The front wall of a carrying case's base, 592 mm long and 118 mm deep outside, carries the handle and both latches; 200 are needed a year. Its top edge enters a 6.6 mm rim slot whose floor is 2.5 mm below the rim's face, 1.3 mm metal trims wrap its other edges, a 0.3 mm metal facing is glued outside, and the floor and end walls butt against its inner face. From mid-length and down from the rim's face, 3 mm rivets through metal fittings pass at ±171 and ±201 mm (8 and 25 mm down), ±272 (8), ±280 (102) and ±88 (106.5), and 4 mm handle rivets at ±79 (41 and 55), each pulled outward with about 86 N by a 200 N pull on the handle; the case is sometimes carried through a light shower.

The wall has to be stiff and light, and must hold rivets. Plywood 6 mm thick does this: 1.5 mm aluminium weighs about the same, but its stiffness, as E x t³, is 70 x 1.5³ = 236 against 7 x 6³ = 1,512, about a sixth. With its facing the wall is 6.3 mm thick, which leaves 0.3 mm in the rim slot for glue and for thick plywood.

The panel is routed to 589.4 x 114.2 mm, which is the case's outside less the trims and the floor of the rim slot. Its cut edges are then all covered.

The fourteen holes for 3 mm rivets are 3.8 mm. The metal fittings set where each rivet goes, and the wood gives it 0.4 mm either way. The four handle holes are 4.2 mm. A 12 mm washer behind each handle rivet spreads the pull to 86 / (π/4 x (12² - 4.2²)) = 0.9 MPa, which plywood bears easily.

CAD program (build123d, mm):

```python
"""Base front panel."""

from build123d import *

CASE_L = 592
BASE_DEPTH = 118
PLY_T = 6
SKIN = 1.3
BASE_WEB = 2.5
TRIM_FLUTE = 11.5
CAP_RIVET = 16
RIM_RIVET = 8
EAR_RIVET = 24
TRIM_RIVET_X = 88
HANDLE_HOLE = 4.2
PANEL_HOLE = 3.8  # lets the rivets follow the fittings' holes on the thickest plywood
LATCH_Y = 186
LATCH_PITCH = 30
LATCH_LOW_RIVET = 25
HANDLE_DROP = 48
MOUNT_X = 65
MOUNT_RIVETS = [(14, -7), (14, 7)]


def pair(x, y):
    return [(-x, y), (x, y)]


def ear_holes(wall):
    return pair(wall / 2 - EAR_RIVET, -RIM_RIVET)


def cap_holes(wall, depth):
    return pair(wall / 2 - CAP_RIVET, CAP_RIVET - depth)


def trim_holes(depth):
    return pair(TRIM_RIVET_X, TRIM_FLUTE - depth)


def fitting_holes(middle, pitch, drop):
    return pair(middle - pitch / 2, -drop) + pair(middle + pitch / 2, -drop)


LATCH_HOLES = fitting_holes(LATCH_Y, LATCH_PITCH, RIM_RIVET)
LATCH_LOW_HOLES = fitting_holes(LATCH_Y, LATCH_PITCH, LATCH_LOW_RIVET)
HANDLE_HOLES = [p for x, y in MOUNT_RIVETS for p in pair(MOUNT_X + x, y - HANDLE_DROP)]
BELOW = (Align.CENTER, Align.MAX)


def wall_panel(length, depth, web, thickness, holes, large_holes=()):
    with BuildPart() as panel:
        with BuildSketch(), Locations((0, -web)):
            Rectangle(length, depth - SKIN - web, align=BELOW)
        extrude(amount=thickness)
        with Locations(holes):
            Hole(PANEL_HOLE / 2)
        if large_holes:
            with Locations(large_holes):
                Hole(HANDLE_HOLE / 2)
    return panel.part


thickness = PLY_T
depth = BASE_DEPTH
web = BASE_WEB
thickness = thickness
holes = LATCH_HOLES + LATCH_LOW_HOLES
large_holes = HANDLE_HOLES

frame_holes = ear_holes(CASE_L) + cap_holes(CASE_L, depth) + trim_holes(depth)

result = wall_panel(CASE_L - 2 * SKIN, depth, web, thickness, holes + frame_holes, large_holes)
```
